A small stepper motor must be joined to the barrel of its gearbox, on one axis. Take z from the motor's face.

- Motor: 20 mm square, pilot 15 × 1.5 mm, four M2 threads on a 16 mm square. The screws have 3.5 mm heads and go in from the gearbox side.
- On the motor's shaft a 9 mm hub turns, from z = 2.5 to 8.5. Its set screw, at z = 5.3, must stay reachable with a 0.9 mm hexagon key; the way in must be closed afterwards.
- Barrel: 22 mm outside, end face at z = 13, bore 18.8 mm and 5 mm deep. Four radial M2.5 screws at z = 15.8 end 6 mm from the axis.
- Beyond z = 18 the barrel has internal teeth with a 17.5 mm bore. A loose 17.3 mm washer at z = 18.5 must not leave them.
- Torque: 0.05 N m at most. Grease must stay in. Width at most 25 mm. Yearly need: 3,000.

The torque is small and the piece is mostly round, so it is turned from aluminium 6061-T6, then milled and drilled.

A 15 mm recess, 2 mm deep, takes the 1.5 mm pilot without bottoming. At the other end an 18.795 mm spigot centres the barrel. Past it a 17 mm nose reaches z = 18.5, 0.5 mm into the toothed bore, and keeps the washer there. The 11.5 mm through bore clears the hub by 1.25 mm all round.

The flange is 22 mm square and 3 mm thick. The motor screws lie partly under the round neck, so four flutes, 4 mm wide, run down it for the heads and the driver. They sink 0.3 mm into the flange to give each head a flat seat.

Two opposite holes at z = 5.3 reach the set screw. They are 1.6 mm wide, enough for the key, with an M2 thread only 2.4 mm deep. An M2 × 3 set screw plugs each hole; it stops at the thread's end and can't travel in to the hub.

CAD program (build123d, mm):

```python
"""Adapter."""

from build123d import *

LEAD = 0.3  # lead-in of fits
SLIP = 0.02  # a hair off the adapter's neck
REGISTER = 0.005  # off a spigot that centres one piece in the next
M2, M2_PITCH, M2_CLEAR = 2, 0.4, 2.2
M25 = 2.5
CARRIER_D = 17
BODY_D = 22
FLANGE_T = 3
NECK_L = 10
FLANGE_CORNERS = 28.5  # turned diameter across the square's corners
FLUTE_D, FLUTE_CIRCLE, FLUTE_SINK = 4, 22.9, 0.3  # screw flutes, as wide as the end mill
REAR_SPIGOT_D, REAR_SPIGOT_L = 18.8, 4.8
NOSE_L = 0.7  # keeps the first washer within the ring teeth
THROUGH_BORE = 11.5
SCREW_INSET = 2.8
SPIGOT_SINK_D = 3.1  # lets the heads seat in the barrel alone
BARREL_SCREW_L = 5
PLUG_AT, PLUG_ANGLE, PLUG_PROUD, SET_SCREW_L = 5.3, 115, 0.6, 3
PLUG_THREAD = SET_SCREW_L - PLUG_PROUD  # each plug seats at the end of its thread
HOLE_SQUARE, PILOT_D, PILOT_H = 16, 15, 1.5  # NEMA 8 face
PILOT_RECESS = PILOT_H + 0.5
BARREL_AT = FLANGE_T + NECK_L
NOSE_AT = BARREL_AT + REAR_SPIGOT_L
ADAPTER_L = NOSE_AT + NOSE_L
UP = (Align.CENTER, Align.CENTER, Align.MIN)
QUARTERS = (0, 90, 180, 270)
PLUG_ANGLES = (PLUG_ANGLE, PLUG_ANGLE + 180)


def radial(radius, z, angles):
    """Places on a cylinder, each with its z axis pointing outward."""
    return [Rot(Z=a) * Pos(radius, 0, z) * Rot(Y=90) for a in angles]


def rims(builder, *places):
    """The circular edges about the z axis at each (diameter, z)."""
    return [e for e in builder.edges().filter_by(GeomType.CIRCLE) for d, z in places
            if abs(2 * e.radius - d) < 1e-4 and (e.arc_center - (0, 0, z)).length < 1e-4]


def disc(d, start, end, mode=Mode.ADD):
    with Locations((0, 0, start)):
        Cylinder(d / 2, end - start, align=UP, mode=mode)


def bore(d, start, end):
    disc(d, start, end, Mode.SUBTRACT)


def barrel_screw_holes(spigot, z):
    with Locations(radial(spigot / 2, z, QUARTERS)):
        CounterSinkHole(M25 / 2, SPIGOT_SINK_D / 2, BARREL_SCREW_L, 90)


with BuildPart() as adapter:
    disc(FLANGE_CORNERS, 0, FLANGE_T)
    chamfer(adapter.edges().filter_by(GeomType.CIRCLE), LEAD)
    Box(BODY_D, BODY_D, FLANGE_T, align=UP, mode=Mode.INTERSECT)
    disc(BODY_D - SLIP, FLANGE_T, BARREL_AT)
    disc(REAR_SPIGOT_D - REGISTER, BARREL_AT, NOSE_AT)
    disc(CARRIER_D, NOSE_AT, ADAPTER_L)
    bore(THROUGH_BORE, 0, ADAPTER_L)
    bore(PILOT_D, 0, PILOT_RECESS)
    chamfer(rims(adapter, (REAR_SPIGOT_D - REGISTER, NOSE_AT), (PILOT_D, 0)), LEAD)
    with PolarLocations(FLUTE_CIRCLE / 2, 4, 45):
        bore(FLUTE_D, FLANGE_T - FLUTE_SINK, BARREL_AT)
    with GridLocations(HOLE_SQUARE, HOLE_SQUARE, 2, 2):
        bore(M2_CLEAR, 0, FLANGE_T)
    barrel_screw_holes(REAR_SPIGOT_D, BARREL_AT + SCREW_INSET)
    with Locations(radial(0, PLUG_AT, PLUG_ANGLES)):  # a key reaches the hub's set screw here
        bore(M2 - M2_PITCH, 0, BODY_D / 2)
        bore(M2, BODY_D / 2 - PLUG_THREAD, BODY_D / 2)

result = adapter.part
```
